Design the cover of a quadcopter's slide-in battery. Its rear end is also part of the aircraft's visible tail. Datum: aircraft centreline; y rearward, z from the floor.

- Battery tub: rim at z 30.5, 36 mm wide, from y −12.6 to the tail.
- Screws 1.4 × 5 mm with heads 2.7 mm across and 1.2 high, at (±12.5, −9.5) and (±13.2, 67.7), entering the tub by 4.1 mm.
- Airframe ribs pass over the battery at z 33.3 as it slides.
- Cells end at z 30.35 and y 64, and may swell upward by 1.6 mm with age.
- The body's tail has a notch above the battery, about 36.5 mm wide, from y 70 rearward and up to z 40.7. Close it flush: the tail's surface runs from y 79 at z 30.5 to y 77 at z 40.5.
- The tub's latch tongue, top at z 12.95, must not be lifted more than 1.5 mm at y 67.7.
- 100,000 yearly.

Height is what is scarce here: 2.8 mm between the tub's rim and the ribs above. The lid is a shallow tray that ends at z 33.1 and slides 0.2 mm under the ribs. With a 0.9 mm skin its inside lies at z 32.2, so the cells have 1.85 mm to swell.

The screws' heads would foul the ribs, so they sit in wells 1.7 mm deep and stay below the surface.

At the rear the skin rises as a hood to z 40.5 and follows the tail's lean, which closes the notch. A single wall, open toward the front, would not cool evenly: to leave the mould, its front face must stand almost upright while the tail leans, so the wall would grow from 0.9 mm at the top to 2.4 mm at its foot, and sink on the visible side. The hood is therefore cored from below through the tray, with a 0.9 mm skin all round. Its front wall stands at y 71, 3.3 mm behind the rear screws' axes, which leaves room for the driver.

A cross-shaped post hangs behind the cells, down to z 14.45. The latch meets it after 1.5 mm, before a strong thumb can overbend it. A web between the rear screw wells steadies the post's root.

All of this draws straight up or down, so one plain ABS injection mould makes it.

The part in FreeCAD (millimetres):

```python
"""Pack lid."""

import math
import FreeCAD as App
import Part
from FreeCAD import Vector

WALL = 0.9
SKIN = 0.9
RIB = 0.9
CORE_DRAFT = 0.6  # on ribs, bosses and bores
SMALL = dict(clear=1.6, well=3.1)
BELLY_Z = 10.5
SEAM_Z = 30.5
BROW_Z = 45.4
SIDES = [(0, -105, 110, 0, 0.48), (21, -102, 12, -0.14, 0.44), (35.6, -89, 7, -0.15, 0.26), (38.6, -39.3, 5, -0.07, -0.25),
         (25.1, -19.5, 6, -0.18, -0.07), (21.7, 70, 5, -0.18, -0.12), (14, 75, 12, -0.14, -0.17), (0, 77, 45, 0, -0.18)]
PACK_HALF, PACK_FRONT, PACK_Z, PACK_TOP, CAP_TOP = 18, -12.6, BELLY_Z + WALL + 0.05, 33.1, 40.5
PACK_SCREWS = [(12.5, -9.5), (-12.5, -9.5), (13.2, 67.7), (-13.2, 67.7)]
LATCH_T = 1.5
LATCH_LIFT = 1.5


def slope(angle):
    return math.tan(math.radians(angle))


def both(half):
    """A whole outline from its half at +x."""
    return [*half, *((-x, y, r) for x, y, r in reversed(half) if x)]


def oblong(x0, x1, y0, y1, r=0):
    return [(x0, y0, r), (x1, y0, r), (x1, y1, r), (x0, y1, r)]


def outline(corners, z=0, inset=0):
    """A closed wire at height z through corners (x, y, radius), moved inward by inset."""
    points, bends, edges = [Vector(x, y, z) for x, y, _ in corners], [], []
    ways = [(b - a).normalize() for a, b in zip(points, points[1:] + points[:1])]
    for k, (point, (_, _, r)) in enumerate(zip(points, corners)):
        a, b = ways[k - 1], ways[k]
        half = math.atan2(a.cross(b).z, a.dot(b)) / 2
        inward, side = Vector(-a.y - b.y, a.x + b.x, 0).normalize(), math.copysign(1, half)
        point, r = point + inward * (inset / math.cos(half)), r and max(r - side * inset, 0.3)
        run = r * abs(math.tan(half))
        bends.append((point - a * run, point + inward * (side * r * (1 / math.cos(half) - 1)), point + b * run))
    for bend, following in zip(bends, bends[1:] + bends[:1]):
        if (bend[2] - bend[0]).Length > 1e-6:
            edges.append(Part.Arc(*bend).toShape())
        if (following[0] - bend[2]).Length > 1e-6:
            edges.append(Part.LineSegment(bend[2], following[0]).toShape())
    return Part.Wire(edges)


def tapered(corners, root, tip, inset=0):
    """A solid with that outline at height root, narrowing by the draft toward height tip."""
    narrowing = abs(tip - root) * slope(CORE_DRAFT)
    return Part.makeLoft([outline(corners, root, inset), outline(corners, tip, inset + narrowing)], True, True)


def peg(x, y, d, root, tip):
    """A round boss or core pin of diameter d at its tip, growing by the draft toward its root."""
    length = abs(tip - root)
    return Part.makeCone(d / 2 + length * slope(CORE_DRAFT), d / 2, length, Vector(x, y, root), Vector(0, 0, tip - root))


def rib(x0, x1, y0, y1, root, tip):
    """A rib that has this plan at its tip."""
    return tapered(oblong(x0, x1, y0, y1), root, tip, -abs(tip - root) * slope(CORE_DRAFT))


def well(screw, x, y, mouth, seat, inset=0):
    """The pocket for a screw's head; with inset, the same pocket with that much wall round it."""
    return peg(x, y, screw["well"] + 2 * inset, mouth, seat - inset)


def hole(screw, x, y, z):
    return Part.makeCylinder(screw["clear"] / 2, 4 * WALL, Vector(x, y, z - 2 * WALL))


def edges_at(solid, z):
    return [e for e in solid.Edges if abs(e.BoundBox.ZMin - z) < 1e-3 and abs(e.BoundBox.ZMax - z) < 1e-3]


def ring(z):
    return both([(x + (z - BROW_Z) * lean_x, y + (z - BROW_Z) * lean_y, r) for x, y, r, lean_x, lean_y in SIDES])


def flanks(inset, z0, z1):
    return Part.makeLoft([outline(ring(z), z, inset * 1.04) for z in (z0, z1)], True, True)


def pack_form(inset):
    """The battery's lid; its end continues the body's tail."""
    root, far = SEAM_Z - inset, PACK_TOP - inset
    case = tapered(oblong(-PACK_HALF, PACK_HALF, PACK_FRONT, 95, 1.6), root, far, inset)
    if not inset:
        case = case.makeFillet(0.8, edges_at(case, far))
    # the lid's end rises as a hood, cored from below, which closes the notch in the top shell
    hood = tapered(oblong(-PACK_HALF, PACK_HALF, 71, 95), root, CAP_TOP - inset, inset)
    case = case.fuse(hood).removeSplitter()
    return case.common(flanks(inset, SEAM_Z - 2, CAP_TOP + 1))


lid = pack_form(0).cut(pack_form(SKIN))

bosses = [well(SMALL, x, y, PACK_TOP - WALL / 2, SEAM_Z + WALL, SKIN) for x, y in PACK_SCREWS]
(x, y), root, stop = PACK_SCREWS[2], PACK_TOP - WALL / 2, PACK_Z + LATCH_T + LATCH_LIFT
ribs = [rib(-x, x, y - RIB / 2, y + RIB / 2, root, SEAM_Z + 0.2),
        rib(-1.4, 1.4, y - RIB / 2, y + RIB / 2, root, stop),
        rib(-RIB / 2, RIB / 2, y - 1.4, y + 1.4, root, stop)]  # stops the lifted latch
lid = lid.multiFuse(bosses + ribs).removeSplitter()

for x, y in PACK_SCREWS:
    lid = lid.cut(well(SMALL, x, y, PACK_TOP + 1, SEAM_Z + WALL))
    lid = lid.cut(hole(SMALL, x, y, SEAM_Z))

result = lid.removeSplitter()
Part.show(result)
```
